- Job: one sheet of the outer ring that closes the magnetic circuit round twelve stator teeth; 45 mm of stack per motor.
- Datum: motor axis, with a tooth on +x and every 30° from there.
- Teeth: 6.5 mm wide, ends 37.02 mm from the axis, with their corners rounded to 0.4 mm. The ring is pushed over them axially, must touch their ends and must keep them from turning.
- Coils between the teeth reach 36.1 mm from the axis, measured along each tooth.
- Housing: aluminium, bored to 82.00 mm, heated to 120 °C for fitting. It must grip the ring when cold and take its heat.
- Torque through the ring: 3.8 Nm at peak. Field frequency up to 267 Hz.
- Yearly need: 1,800,000 sheets.

The ring takes flux from each tooth and splits it two ways, so it needs at least half a tooth's width, 3.25 mm. Its thinnest place, between two teeth, is 3.6 mm.

Inside are twelve flats at 36.2 mm, which leave the coils 0.1 mm. Each flat has a notch 6.54 mm wide with its floor at 37 mm. The tooth slides in with 0.04 mm at its sides and bears on the floor by 0.02 mm, so there is no air gap there, and the notch sides carry the torque.

The outside is 82.08 mm. The housing grows by about 0.19 mm when heated, drops over the ring and grips it by 0.08 mm when cold.

The sheet is M400-50A, 0.5 mm thick, pierced and blanked in one stroke of a compound die, so that inside and outside run true.

The part in FreeCAD (millimetres):

```python
"""Yoke lamination."""

import math

import FreeCAD as App
import Part
from FreeCAD import Vector

SHEET = 0.5
TEETH = 12
STATOR_D = 82
SHRINK_FIT = 0.08
TOOTH_W, TOOTH_TIP, TOOTH_FIT = 6.5, 37, 0.02
YOKE_FLAT = 36.2


def polar(r, angle):
    return r * math.cos(math.radians(angle)), r * math.sin(math.radians(angle))


def turned(points, angle):
    c, s = polar(1, angle)
    return [(p[0] * c - p[1] * s, p[0] * s + p[1] * c, *p[2:]) for p in points]


def slope(height, angle):
    return height * math.tan(math.radians(angle))


TOOTH_ANGLES = [k * 360 / TEETH for k in range(TEETH)]


def prism(points, height):
    """A prism on a closed outline through (x, y) or (x, y, corner radius)."""
    corners = [Vector(p[0], p[1], 0) for p in points]
    solid = Part.Face(Part.makePolygon(corners + corners[:1])).extrude(Vector(0, 0, height))
    for radius in sorted({p[2] for p in points if len(p) == 3}):
        rounded = [Vector(p[0], p[1], height / 2) for p in points if p[2:] == (radius,)]
        edges = [e for e in solid.Edges if any(e.CenterOfMass.distanceToPoint(c) < 1e-5 for c in rounded)]
        solid = solid.makeFillet(radius, edges)
    return solid


def yoke_points():
    """The inside of a yoke lamination: twelve flats, each with a notch for its tooth."""
    w = TOOTH_W / 2 + TOOTH_FIT
    side = [(YOKE_FLAT, -w), (TOOTH_TIP, -w, 0.3), (TOOTH_TIP, w, 0.3), (YOKE_FLAT, w), (YOKE_FLAT, slope(YOKE_FLAT, 180 / TEETH), 0.5)]
    return [p for angle in TOOTH_ANGLES for p in turned(side, angle)]


sheet = Part.makeCylinder((STATOR_D + SHRINK_FIT) / 2, SHEET)
sheet = sheet.cut(prism(yoke_points(), SHEET))

result = sheet
Part.show(result)
```
